Each of a drone's two booms is an aluminium tube, 32 mm outside and 31 mm inside, that points into the airstream at 18 to 20 m/s. Its front end needs a closure that keeps rain and dirt off the motor controller inside. It must come off with one screwdriver, because the controller is drawn out through that end.

From the end of the tube: a 2.4 mm hole lies 5 mm in, at the bottom. The top of the tube is cut away from 10 mm in, and a motor mount starts at 19 mm. The tube's wall is too thin to hold a thread. 600 a year.

A half ball of 16 mm radius carries on the tube's outside and meets the air smoothly. It is hollow, with walls near 2 mm, and is sintered in nylon because dome, spigot and screw post then come as one piece.

The spigot is 30.5 mm across, 0.5 mm under the bore, so it slides in without force even when painted nearby. It is 10 mm long with a tapered end, and so stops where the tube's top is cut away.

The screw needs something to bite on, since the tube cannot hold a thread. A 6 mm post stands inside the spigot on the bottom of the tube, with a 1.8 mm pilot hole for a 2.2 mm tapping screw. Because the post touches the tube wall, tightening clamps wall to post and does not pull the thin tube inward.

The model, in CadQuery:

```python
"""Boom nose cap."""

import cadquery as cq

BOOM_D = 32
BOOM_WALL = 0.5
CAP_SCREW = 5
CAP_POST = -5.5

BOOM_BORE = BOOM_D - 2 * BOOM_WALL
length = BOOM_D / 2

radius, spigot = BOOM_D / 2, BOOM_BORE / 2 - 0.25

outside = (
    cq.Workplane("XY")
    .moveTo(0, -10)
    .lineTo(spigot - 0.4, -10)
    .lineTo(spigot, -9)
    .lineTo(spigot, 0)
    .lineTo(radius, 0)
    .ellipseArc(radius, length, 0, 90)
    .close()
    .revolve(360, (0, 0, 0), (0, 1, 0))
)
hollow = (
    cq.Workplane("XY")
    .moveTo(0, -10)
    .lineTo(spigot - 1, -10)
    .lineTo(spigot - 1, 0)
    .ellipseArc(spigot - 1, length - 2, 0, 90)
    .close()
    .revolve(360, (0, 0, 0), (0, 1, 0))
)

# stands on the bottom of the tube and takes a tapping screw
post = (
    cq.Workplane("XY", origin=(0, -CAP_SCREW, CAP_POST))
    .circle(6 / 2)
    .extrude(-radius)
    .intersect(cq.Workplane("XZ").circle((BOOM_BORE - 0.04) / 2).extrude(2 * CAP_SCREW))
)
screw = cq.Workplane("XY", origin=(0, -CAP_SCREW, 0)).circle(1.8 / 2).extrude(-radius)

result = outside.cut(hollow).union(post).cut(screw)
```
